A robot's emergency stop button is made for thin panels, but it has to sit on a 20 mm thick pine post. Design the piece that carries it.

The datum is the middle of a 25 mm hole through the post. The post's front face runs 57 mm to the left of it and 38 mm to the right, with edges rounded to 2 mm.

The button has an M16 x 1 thread that reaches 12 mm behind the panel's front face. Its ring nut is 21 mm across and 4 mm thick, and must lie inside the hole. In front, a collar 20 mm across rests on the panel, and the red head, 30 mm across, stands 12 to 21 mm proud.

A player may hit the button with about 100 N, and must not meet sharp edges. It is a dry classroom, and two are needed a year.

The button's collar is smaller than the hole in the post, so the plate has to bridge it. Aluminium sheet 3 mm thick does that: the collar's rim lies only 2.5 mm inside the hole's edge, so a blow goes almost straight into the wood. With the 4 mm nut it uses 7 of the 12 mm of thread.

The plate is 60 x 36 mm with 3 mm corners. It covers the hole by 5.5 mm above and below, and stays 8 mm from the post's nearer edge. The bore is 16.2 mm for the M16 thread.

Two 4.5 mm holes take the screws into the post, 22 mm to each side of the middle. There a screwdriver passes the 15 mm radius of the red head, and the screws bite well outside the hole. A flat outline with three holes is a laser job. Tumbling then takes the edges off.

The part in CadQuery (millimetres):

```python
"""Stop plate."""

import cadquery as cq

STOP_PLATE = (60, 36)
STOP_PLATE_T = 3
STOP_BORE = 16.2
STOP_SCREW_X = (-22, 22)
M4_CLEAR = 4.5

result = (
    cq.Workplane("XY")
    .rect(*STOP_PLATE)
    .extrude(STOP_PLATE_T)
    .edges("|Z")
    .fillet(3)
    .faces(">Z")
    .workplane(origin=(0, 0, 0))
    .pushPoints([(x, 0) for x in STOP_SCREW_X])
    .hole(M4_CLEAR)
    .faces(">Z")
    .workplane(origin=(0, 0, 0))
    .hole(STOP_BORE)
)
```
